- Job: join the common contact of a three-speed pump switch to one of three taps of the motor's winding.
- Datum: the switch's axis and the flat tops of the contacts, which all lie at one height.
- The common contact is touched on the axis. The taps are 2.8 mm wide and are touched 10 mm out, at 45° steps.
- Between the taps the bridge slides on the plastic base, which is flush with the contacts' tops. Along each side of a tap the base has a slot 1 mm wide, which the bridge must cross without dropping in.
- Two taps must never be joined, since that would short part of the winding.
- A plastic rotor carries the bridge round in a pocket. The pocket reaches 2 mm above the contacts and may be up to 16 mm long and 6 mm wide.
- A spring, 3 mm outside diameter, presses down 4.8 mm from the axis with 2.65 N.
- 1.8 A running, about 3 A with the motor stalled.
- The speed is changed by hand, now and then, over ten heating seasons.
- Make 100,000 a year.

The bridge must touch two contacts at once, even if one sits slightly higher. It therefore stands on two points only, with the spring between them, and rocks until both bear. The spring's 2.65 N splits into about 1.4 N on the axis and 1.3 N on the tap.

It is stamped from 0.5 mm brass and silver plated, for low resistance at these small forces.

- **Plate:** 15 × 5 mm, with 1 mm corners. The spring bends it by 2.65 × 4.8 × 5.2 / 10 = 6.6 N mm, or 32 MPa, so it stays straight.
- **Dimples:** two, 10 mm apart and 1 mm high, with flat tips 1.6 mm across. The sides slope at 45°, which the sheet can follow when embossed. They hold the plate 1 mm clear of the taps that it passes. A tip spans the base's 1 mm slots with (1.6 - 1) / 2 = 0.3 mm over on each side, so it doesn't drop in.
- **Break before make:** along the track there are about 5 mm between taps, so a 1.6 mm tip leaves one well before it reaches the next.
- **Spring seat:** the sheet between the dimples stays flat, with room for the 3 mm spring.

The model, in FreeCAD:

```python
"""Contact bridge."""

import FreeCAD as App
import Part
from FreeCAD import Vector

TRACK_R = 10
BRIDGE_W = 5
BRIDGE_T = 0.5
DIMPLE_D = 1.6
DIMPLE_H = 1

top, base = DIMPLE_D / 2, DIMPLE_D / 2 + DIMPLE_H
bridge = Part.makeBox(
    TRACK_R + BRIDGE_W, BRIDGE_W, BRIDGE_T,
    Vector(-BRIDGE_W / 2, -BRIDGE_W / 2, DIMPLE_H),
)
corners = [e for e in bridge.Edges if e.BoundBox.ZLength > BRIDGE_T / 2]
bridge = bridge.makeFillet(1, corners)

dimples = [Part.makeCone(top, base, DIMPLE_H, Vector(x, 0, 0)) for x in (0, TRACK_R)]
hollows = [d.translated(Vector(0, 0, BRIDGE_T)) for d in dimples]
bridge = bridge.multiFuse(dimples).removeSplitter()
bridge = bridge.cut(hollows).removeSplitter()

result = bridge
Part.show(result)
```
